- Closes the cable outlet on the side of a motor's rear cover and holds the cable's rubber grommet.
- Datum: joint face of the outlet, x across and y up, seen from outside.
- Outlet outline: x = −13 to 13, y = 2 to 17.5. The right end leans inward at 50° from (13, 3). Its walls are 1.6 mm.
- Screw holes in the outlet: 1.7 mm, 5.5 mm deep, at (−2.6, 14.2) and (−9.6, 5.4), for 2.2 × 6.5 screws with heads 4.2 × 1.8.
- Grommet: axis in the joint face, square to the leaning wall at (7.0, 10.1). Neck 5.8 mm, with an inner flange that stands 3.2 mm above the joint.
- Six thin wires turn inside.
- The cap may stand at most 10 mm above the joint.
- Dust and stray grease: a film of silicone seals the joint, and the screws hold it. 20,000 a year.

The cap repeats the outlet's outline, so the joint is flush all round. It is injection moulded in PBT-GF30 V0 with 1° of draft, and opens straight out of the tool.

Its height follows from the grommet. The inner flange needs 3.2 mm, 0.3 mm is left over it, and the wall is 1.5 mm: 5 mm in all. Half of a 5.8 mm round opening lies in the leaning wall; the outlet forms the other half, and closing the cap traps the grommet's neck. Its inner flange then bears on the wall when the cable is pulled.

The hollow bends round both screws and leaves solid plastic there. Each screw has a 2.4 mm hole and a well of 4.5 mm that ends 1.7 mm above the joint. The screw then reaches 4.8 mm into the outlet's 5.5 mm hole, and its head lies 1.5 mm below the surface. A 0.3 mm chamfer breaks the outer edge.

CAD program (CadQuery, mm):

```python
"""Signal cap."""

from math import cos, radians, sin, tan
import cadquery as cq

MOULD_DRAFT = 1
CAST_R, LEAD_IN = 0.8, 0.3
CLEAR = {2: 2.4, 2.5: 2.9, 3: 3.4, 4: 4.5}
SHELL_T, SHELL_R = 1.6, 0.4  # the outlet's wall, and the radius inside the cap's top
POD_W = 26
POD_Z = (2, 17.5)
POD_TOE = 3
POD_SLANT = 50
CAP_H = 5
POD_ROOM = [(10.4, 3.6), (2.2, 13.4), (-0.2, 11.4), (-5.6, 11.4), (-5.6, 15.9), (-11.4, 15.9), (-11.4, 8.4), (-6.6, 8.4), (-6.6, 3.6)]
POD_SCREWS = [(-2.6, 14.2), (-9.6, 5.4)]
CAP_WELL_D = 4.5
CAP_SEAT_T = 1.7
GLAND_ALONG = 9.3
GLAND_NECK = 5.8
OUTLET_R = 1.5


def polar(radius, angle):
    return radius * cos(radians(angle)), radius * sin(radians(angle))


GLAND_AT = (POD_W / 2 - polar(GLAND_ALONG, POD_SLANT)[0], POD_TOE + polar(GLAND_ALONG, POD_SLANT)[1])
GLAND_PLANE = cq.Plane(origin=(*GLAND_AT, 0), xDir=(0, 0, 1), normal=(*polar(1, 90 - POD_SLANT), 0))  # z leaves the slanted wall


def pod_outline():
    run = (POD_Z[1] - POD_TOE) / tan(radians(POD_SLANT))
    points = [(-POD_W / 2, POD_Z[0]), (POD_W / 2, POD_Z[0]), (POD_W / 2, POD_TOE), (POD_W / 2 - run, POD_Z[1]), (-POD_W / 2, POD_Z[1])]
    return cq.Sketch().polygon([*points, points[0]]).vertices("not >X").fillet(OUTLET_R)


def rounded_polygon(points):
    return cq.Sketch().polygon([*points, points[0]]).vertices().fillet(CAST_R)


def cap_room():
    room = (
        cq.Workplane("XY")
        .placeSketch(rounded_polygon(POD_ROOM))
        .extrude(CAP_H - SHELL_T + 0.1, taper=MOULD_DRAFT)
        .faces(">Z")
        .edges()
        .fillet(SHELL_R)
    )
    gland = cq.Workplane(GLAND_PLANE).circle(GLAND_NECK / 2).extrude(1.5 * SHELL_T, both=True)
    return room.union(gland)


cap = (
    cq.Workplane("XY")
    .placeSketch(pod_outline())
    .extrude(CAP_H, taper=MOULD_DRAFT)
    .faces(">Z")
    .edges()
    .chamfer(LEAD_IN)
    .cut(cap_room())
)

well = cq.Solid.makeCone(CAP_WELL_D / 2, CAP_WELL_D / 2 + 0.1, CAP_H - CAP_SEAT_T, pnt=cq.Vector(0, 0, CAP_SEAT_T))
wells = cq.Workplane("XY").pushPoints(POD_SCREWS).eachpoint(lambda loc: well.moved(loc), True)
holes = cq.Workplane("XY").pushPoints(POD_SCREWS).circle(CLEAR[2] / 2).extrude(CAP_H)

result = cap.cut(wells).cut(holes)
```
